Water leaves a copper kettle through this pouring tube. Heights are from the stove, radii from the kettle's axis.

- Body: a 0.6 mm copper cone, 244 mm across its outer face at height 0, sloping in at 48.5 degrees. Its opening leaves 0.5 mm round the tube.
- Line of the tube: through radius 112.5 mm at height 68 mm, leaning out 18.5 degrees. Opening and saddle fit a round tube, 24 mm outside at that point and 0.11 mm wider per mm downward.
- Saddle: a hollow brace from the cone, 23 mm wide inside, rising 15 degrees outward to the same point. It laps round the tube's outside and must open into it.
- Lip: at least 115 mm high, at most 175 mm out.
- A straight 12 mm brush passes.
- A 20 N sideways push at the tip.
- Boiling drinking water; 400 a year, without forming dies.

A straight taper suits the brush, and it unrolls into a flat blank. The blank is cut by laser from 0.6 mm copper, wrapped round a mandrel, soldered along a lap and tinned inside. The copper is soft because the root must stretch into a flange.

The taper runs on for 69 mm above the crossing with the saddle, to a tip 16.5 mm across. About 14 mm stays clear past the lap, and the lip's lowest point is about 128 mm up. The tip is cut in a low arch that rises toward the pouring side. The seam lies on the side toward the kettle's axis, away from the stream.

Below the crossing, the tube's wall is cut away from 5 mm behind its own axis, so that it opens fully to the saddle. The rest of the root carries a flange 4 mm wide inside the cone. It covers the 0.5 mm gap and holds the tube when the tip is pushed.

The part in FreeCAD (millimetres):

```python
"""Upper spout: the pouring tube.

The origin is where its axis crosses the saddle's; z runs up the leaning tube, and x points away from the kettle.
"""

from math import cos, degrees, hypot, radians, sin, sqrt, tan
import FreeCAD as App
import Part
from FreeCAD import Vector

T = 0.6  # copper Cu-DHP: the cone half-hard, R240, the spout soft, R220
BASE_T = 0.8
NECK_T = 0.8
GAP = 0.1
SEAM_W = 2.5
FOOT_D, SLOPE = 242, 48.5
NECK_D = 81
ELBOW = (112.5, 0, 68)  # where the axes of tube and saddle cross, from the kettle's axis and the stove
ELBOW_D, TIP_D, SPOUT_L = 24, 16.5, 69
SPOUT_LEAN, TIP_RISE, TIP_R = 18.5, 14, 30
SPOUT_SEAM = 18  # degrees round the tube
SPOUT_LAP = 24  # degrees
DUCT_RISE = 15
ROOT_W = 4
ROOT_ARC = 270  # degrees round the tube, ending inside the window
ROOT_R = 0.5
WINDOW = (-5, 0)
MITRE_R = 5
WALL_R, LIP_R = (NECK_D - NECK_T) / 2, (T + NECK_T) / 2 + GAP
SLANT = (FOOT_D / 2 - WALL_R) / cos(radians(SLOPE))
CONE_H = SLANT * sin(radians(SLOPE))
TAPER = (ELBOW_D - TIP_D) / 2 / SPOUT_L
MITRE = (90 - SPOUT_LEAN - DUCT_RISE) / 2
SPOUT_AT = App.Placement(Vector(*ELBOW), App.Rotation(Vector(0, 1, 0), SPOUT_LEAN))


def cone_foot(depth):
    """The height above the stove at which the cone, that deep under its outer face, is as wide as the foot."""
    return BASE_T + T / 2 + LIP_R - (LIP_R - T / 2 + depth) / cos(radians(SLOPE))


def cone_room(depth):
    """All that lies deeper than that under the cone's outer face, as seen from the spout."""
    z = cone_foot(depth)
    room = Part.makeCone(FOOT_D - WALL_R, WALL_R, 2 * CONE_H, Vector(0, 0, -CONE_H))
    room.Placement = SPOUT_AT.inverse() * App.Placement(Vector(0, 0, z), App.Rotation(Vector(0, 0, 1), 180))
    return room


def spout_radius(z):
    return ELBOW_D / 2 - TAPER * z


def spline(points, tangents):
    """An edge through the points, with the tangents at its two ends."""
    curve = Part.BSplineCurve()
    curve.interpolate(Points=points, InitialTangent=tangents[0], FinalTangent=tangents[1])
    return curve.toShape()


def spout_line(z):
    """Round the upper spout: the wall, and the edge that is stepped in under the other, toward the kettle's axis."""
    wall_r = spout_radius(z) - T / 2
    lap_r = wall_r - T - GAP
    wall_end = 180 + SPOUT_SEAM
    lap_start = wall_end - degrees(SEAM_W / wall_r)
    lap_end = lap_start - SPOUT_LAP

    def point(radius, angle):
        return Vector(radius * cos(radians(angle)), radius * sin(radians(angle)), z)

    def clockwise(angle):
        return Vector(sin(radians(angle)), -cos(radians(angle)), 0)

    step_ends = [clockwise(wall_end), clockwise(lap_start)]
    step = spline([point(wall_r, wall_end), point(lap_r, lap_start)], step_ends)
    stations = [step.getParameterByLength(step.Length * i / 12) for i in range(1, 12)]

    def skin(side):
        """The wall, the step and the lap, that far outside the middle of the sheet."""
        wall = Part.Arc(
            point(wall_r + side, 180), point(wall_r + side, SPOUT_SEAM / 2), point(wall_r + side, wall_end)
        ).toShape()
        between = [step.valueAt(u) + Vector(0, 0, 1).cross(step.tangentAt(u)) * side for u in stations]
        bend = spline([point(wall_r + side, wall_end), *between, point(lap_r + side, lap_start)], step_ends)
        lap = spline(
            [point(lap_r + side, lap_start - SPOUT_LAP * i / 8) for i in range(9)],
            [clockwise(lap_start), clockwise(lap_end)],
        )
        return [wall, bend, lap]

    outer, inner = skin(T / 2), skin(-T / 2)
    lap_edge = Part.makeLine(point(lap_r + T / 2, lap_end), point(lap_r - T / 2, lap_end))
    wall_edge = Part.makeLine(point(wall_r - T / 2, 180), point(wall_r + T / 2, 180))
    return Part.Wire([*outer, lap_edge, *reversed(inner), wall_edge])


def root_room():
    """Round the front of the upper spout, from the middle of its wall to the flange's rim."""
    low, high = spout_radius(-SPOUT_L), spout_radius(SPOUT_L)
    section = Part.makePolygon(
        [
            Vector(low - T / 2, 0, -SPOUT_L),
            Vector(low + ROOT_W, 0, -SPOUT_L),
            Vector(high + ROOT_W, 0, SPOUT_L),
            Vector(high - T / 2, 0, SPOUT_L),
            Vector(low - T / 2, 0, -SPOUT_L),
        ]
    )
    room = Part.Face(section).revolve(Vector(0, 0, 0), Vector(0, 0, 1), ROOT_ARC)
    room.rotate(Vector(0, 0, 0), Vector(0, 0, 1), -ROOT_ARC / 2)
    return room


def mitre_room(corner):
    """All that lies behind and below a corner (x, z) on the upper spout's side."""
    x, z = corner
    outline = Part.makePolygon(
        [
            Vector(x, ELBOW_D, z),
            Vector(x - SPOUT_L, ELBOW_D, z + SPOUT_L * tan(radians(MITRE))),
            Vector(x - SPOUT_L, ELBOW_D, z - SPOUT_L),
            Vector(x, ELBOW_D, z - SPOUT_L),
            Vector(x, ELBOW_D, z),
        ]
    )
    room = Part.Face(outline).extrude(Vector(0, -2 * ELBOW_D, 0))
    edge = min(room.Edges, key=lambda e: e.CenterOfMass.distanceToPoint(Vector(x, 0, z)))
    return room.makeFillet(MITRE_R, [edge])


def spout_tube():
    """The upper spout before its root is trimmed and flanged."""
    tube = Part.makeLoft([spout_line(z) for z in (-SPOUT_L, SPOUT_L + TIP_D / 2)], True, True)
    arch_end = sqrt(TIP_R**2 - TIP_D**2) - TIP_R
    left = Vector(-TIP_D, TIP_D, SPOUT_L + arch_end)
    right = Vector(TIP_D, TIP_D, SPOUT_L + arch_end)
    arch = Part.Arc(left, Vector(0, TIP_D, SPOUT_L), right).toShape()
    sides = Part.makePolygon(
        [right, Vector(TIP_D, TIP_D, SPOUT_L + TIP_D), Vector(-TIP_D, TIP_D, SPOUT_L + TIP_D), left]
    )
    tip = Part.Face(Part.Wire([arch, *sides.Edges])).extrude(Vector(0, -2 * TIP_D, 0))  # the arched tip
    tip.rotate(Vector(0, 0, SPOUT_L), Vector(0, -1, 0), SPOUT_LEAN + TIP_RISE)
    return tube.cut(tip)


def ease(body, play, depth, radius):
    """Rounds a bend of the spout, along the line where the spout's taper and the cone cross.

    The taper is taken that much wider, and the cone that deep under its outer face.
    """

    def on_both(edge):
        middle = edge.valueAt(sum(edge.ParameterRange) / 2)
        off_wall = hypot(middle.x, middle.y) - spout_radius(middle.z) - play
        seen = SPOUT_AT.multVec(middle)  # from the kettle's axis and the stove
        off_flange = hypot(seen.x, seen.y) - FOOT_D / 2 + (seen.z - cone_foot(depth)) / tan(radians(SLOPE))
        return abs(off_wall) < 0.01 and abs(off_flange) < 0.01

    return body.makeFillet(radius, [edge for edge in body.Edges if on_both(edge)])


spout = (
    root_room()
    .common(cone_room(T + GAP))  # the flange inside the cone
    .fuse(spout_tube())
    .cut(mitre_room(WINDOW))  # open to the saddle
    .cut(cone_room(2 * T + GAP))
)
spout = ease(spout, 0, T + GAP, ROOT_R)
spout = ease(spout, -T, 2 * T + GAP, ROOT_R + T)

result = spout
Part.show(result)
```
